The head of a small indoor robot must stand 64 mm above the top of its body. Please design the neck between them.

Below is a 9 mm plywood lid, above a 9 mm plywood disc, 168 mm across; the disc is centred on the neck's axis, while the lid's middle lies 26 mm ahead of it, towards 270°. Each has a 25 mm hole on that axis for the head's signal cable, whose plug is 12.4 × 5.8 mm. Each also has three screw holes on a 44 mm circle: at 30°, 150° and 270° in the lid, at 90°, 210° and 330° in the disc. The screws are 3.5 × 25 mm and come from the lid's underside and the disc's top.

The head weighs about half a kilogram. A sideways push on it, 73 mm above the lid, can reach 70 N before the whole robot tips. A hat hides the neck almost completely. Two a year.

Seventy newtons at 73 mm make 5.1 N m at the foot. Three thin legs could carry that, but they would leave the cable bare and need many joints. A single hollow block does everything.

It is turned from pine, 64 mm across and 64 mm long. The wide foot keeps the screws lightly loaded: with a lever of 32 + 22 = 54 mm, even one screw alone would see only about 95 N.

The 25 mm bore continues the holes above and below, and the cable's plug passes through it. Between bore and outside, the 2.4 mm pilots have more than 8 mm of wood on each side, so the screws shouldn't split it.

The pilots are 19 mm deep, for screws that enter by 16 mm. Between those from the two ends 26 mm stays solid. Black paint makes what can be seen disappear under the hat.

CAD program (build123d, mm):

```python
"""Riser."""

from math import cos, radians, sin
from build123d import *

WOOD_PILOT = 2.4
RISER_D, RISER_BORE, RISER_H, RISER_SCREW_R = 64, 25, 64, 22
RISER_FOOT_ANGLES, RISER_TOP_ANGLES, RISER_PILOT = (30, 150, 270), (90, 210, 330), 19
ON_FLOOR = (Align.CENTER, Align.CENTER, Align.MIN)


def polar(r, angle):
    return r * cos(radians(angle)), r * sin(radians(angle))


def circle_of(r, angles):
    return [polar(r, a) for a in angles]


with BuildPart() as riser:
    Cylinder(RISER_D / 2, RISER_H, align=ON_FLOOR)
    Hole(RISER_BORE / 2)
    with Locations(*circle_of(RISER_SCREW_R, RISER_FOOT_ANGLES), *[(*p, RISER_H) for p in circle_of(RISER_SCREW_R, RISER_TOP_ANGLES)]):
        Hole(WOOD_PILOT / 2, RISER_PILOT)

result = riser.part
```
